Design the shelf that carries the travel drive of a bridge. The drive is a worm gearbox of 21 kg with an 18 kg motor. Take the gearbox's output shaft as the datum. Its foot, 150 mm along the shaft and 180 across it, lies 170 mm below and has four M10 threads, 100 mm apart along the shaft and 80 across. Behind, 95 mm from the shaft, stands a vertical steel plate 270 mm wide that reaches 275 mm below the shaft; the shelf is welded to it. The motor's centre of mass is 280 mm in front of the shaft. At peak the two output ends together react on the shelf with 320 N m about the shaft. Six a year.

A flat shelf would flex under the drive's reaction, so I want depth below the foot. A channel with its web on top gives a flat seat and two stiffening flanges.

The section is 240 wide and 90 deep, 10 thick throughout. At the weld, the weights add about 86 N m to the 320, and 406 N m on this section makes roughly 10 MPa at the flange tips. Stiffness, not strength, is what the size buys.

The length of 190 supports the whole 180 mm foot with 5 to spare at each end. Four 11 mm holes in the web match the gearbox. Their screws go in from below, where the 220 mm between the flanges leaves room for a key.

S235 suits the weld. No rolled channel of this size is 10 thick throughout, so it is welded up from three 10 mm flats, a web 240 wide and two flanges of 80, each 190 long. The 5 mm fillets run along the inside corners, which leaves the seat clear, and the holes are drilled in a jig afterwards.

The model, in CadQuery:

```python
"""Console. The origin is where the top of the seat meets the vertical plate, midway along the foot. x runs along the output shaft, y points down and z forward; the shaft lies at y = -170, z = 95."""

import cadquery as cq

CLEAR = {3: 3.4, 4: 4.5, 5: 5.5, 6: 6.6, 8: 9, 10: 11, 12: 13.5, 16: 17.5, 20: 22, 24: 26}  # ISO 273 medium
BEAM_W = 320
X_DRIVE_Y = -275
CONSOLE_W, CONSOLE_H, CONSOLE_WALL, CONSOLE_LENGTH = 240, 90, 10, 190
CONSOLE_BACK_T = 20
WORM_FEET = (40, 50)  # half spacings along z and x

CONSOLE_Y = -BEAM_W / 2 - CONSOLE_BACK_T

pocket = cq.Workplane("XY", origin=(0, CONSOLE_WALL, 0)).box(
    CONSOLE_W - 2 * CONSOLE_WALL, CONSOLE_H, CONSOLE_LENGTH, centered=(True, False, False)
)

console = (
    cq.Workplane("XY")
    .box(CONSOLE_W, CONSOLE_H, CONSOLE_LENGTH, centered=(True, False, False))
    .cut(pocket)
)

# Screw holes for the worm gear's feet, through the seat
console = (
    console.copyWorkplane(cq.Workplane("XZ", origin=(0, 0, CONSOLE_Y - X_DRIVE_Y)))
    .rarray(2 * WORM_FEET[1], 2 * WORM_FEET[0], 2, 2)
    .circle(CLEAR[10] / 2)
    .cutBlind(-CONSOLE_WALL)
)

result = console
```
